- Job: the rear one of two air pistons in line that open a tool holder. It pushes the front piston and also passes air to it.
- Datum: the cylinder's end wall, where the piston rests; distances run forward. Air enters through the middle of this wall.
- The cylinder bore is 32 mm up to 5.5 mm, then widens to 32.6 mm as a lead-in from the front.
- A fixed plate stands from 9 to 16 mm. Its 10 mm bore is smooth from 9.5 mm on. The room behind the plate is vented.
- The front piston's flat rear face rests at 17 mm. The air must reach the 1 mm space between it and the plate.
- Both pistons move 1.3 mm forward together, and a spring at the front one returns them.
- Compressed air at 5 to 6 bar. At 6 bar this piston's net push is 0.6 x (804 - 79) = 435 N.
- Quantity: 1,000 a year.

Feeding the front piston through this one saves a second air port. A 3 mm bore runs the whole 17 mm length, but the rod's end stands on the front piston and shuts it. A 1.5 mm cross hole therefore lets the air out through both sides of the rod, 1.7 mm from its end. There the rod is reduced to 7 mm, so air flows forward through the 1.5 mm gap inside the plate's bore.

That tip is also the weakest section. Less the cross hole it has about 25 mm², and 435 N gives about 17 MPa, which is little for aluminium. The piston is turned from bar and cross-drilled.

The head is 31.85 mm across and 4.5 mm thick: a 2 mm O-ring groove with 1.25 mm of metal on each side. The rod is 9.9 mm, with its own groove behind the cross hole. Both grooves squeeze a 1.5 mm cord by only 0.15 mm, for low drag. Over the 1.3 mm stroke both seals stay on smooth bore.

The part in build123d (millimetres):

```python
"""Rear piston.

The origin is the middle of the rod's end and z runs rearward, so the cylinder's end wall lies at z = 17.
The Z_ values and CROSS_HOLE are stations counted rearward from the nose of the spindle that holds this piston; Z_REAR_ROD is the rod's end.
"""

from build123d import *

EDGE = 0.3
GLAND_W = 2
GLAND_DEPTH = 1.25
SLIDING_DEPTH = 1.35
BORE = 32
ROD = 10
PISTON_T = 4.5
PLAY = 0.15  # on the diameter; leaves room for the cylinder's anodised coat
Z_PISTON = 164.5
Z_FLOOR = 186
Z_REAR_ROD = Z_PISTON + PISTON_T
CROSS_HOLE = 170.7
CROSS_D = 1.5


def steps(start, *rows, inside=False):
    """Points (diameter, z) of a turned outline from rows (diameter or a cone's two, end station, front chamfer, rear chamfer)."""
    points, z, way = [], 0, 2 if inside else -2
    for d, end, front, rear in [(*row, 0, 0)[:4] for row in rows]:
        (a, b), end = d if isinstance(d, tuple) else (d, d), end - start
        points += [(a + way * front, z), (a, z + front), (b, end - rear), (b + way * rear, end)]
        z = end
    return list(dict.fromkeys((round(d, 3), round(z, 3)) for d, z in points))


def bores(start, *rows):
    return steps(start, *rows, inside=True)


def gland(d, z, sealed, depth=GLAND_DEPTH):
    """Two rows: a land of diameter d, and an O-ring groove from z that seals in a bore."""
    return (d, z, EDGE), (sealed - 2 * depth, z + GLAND_W)


Z_REAR_ROD_SEAL = 173.7
Z_REAR_PISTON_SEAL = Z_FLOOR - (PISTON_T + GLAND_W) / 2
REAR_PISTON_OUT = steps(Z_REAR_ROD, (7, Z_REAR_ROD + 3.5, EDGE), *gland(ROD - 0.1, Z_REAR_ROD_SEAL, ROD, SLIDING_DEPTH), (ROD - 0.1, Z_FLOOR - PISTON_T),
                        *gland(BORE - PLAY, Z_REAR_PISTON_SEAL, BORE, SLIDING_DEPTH), (BORE - PLAY, Z_FLOOR, 0, EDGE))
REAR_PISTON_IN = bores(Z_REAR_ROD, (3, Z_FLOOR))


def section(outside, inside=None):
    """Half the section of a round piece."""
    inside = inside or [(0, outside[0][1]), (0, outside[-1][1])]
    with BuildSketch(Plane.XZ) as sketch:
        Polygon(*[(d / 2, z) for d, z in outside + inside[::-1]], align=None)
    return sketch.sketch


def side(radius, z, angle=0):
    """A place on the piston, at this radius and z: its own z points outward, its x rearward."""
    return Rot(0, 0, angle) * Plane((radius, 0, z), x_dir=(0, 0, 1), z_dir=(1, 0, 0)).location


with BuildPart() as piston:
    revolve(section(REAR_PISTON_OUT, REAR_PISTON_IN), Axis.Z)
    with Locations(side(0, CROSS_HOLE - Z_REAR_ROD)):  # feeds the front piston
        Hole(CROSS_D / 2)

result = piston.part
```
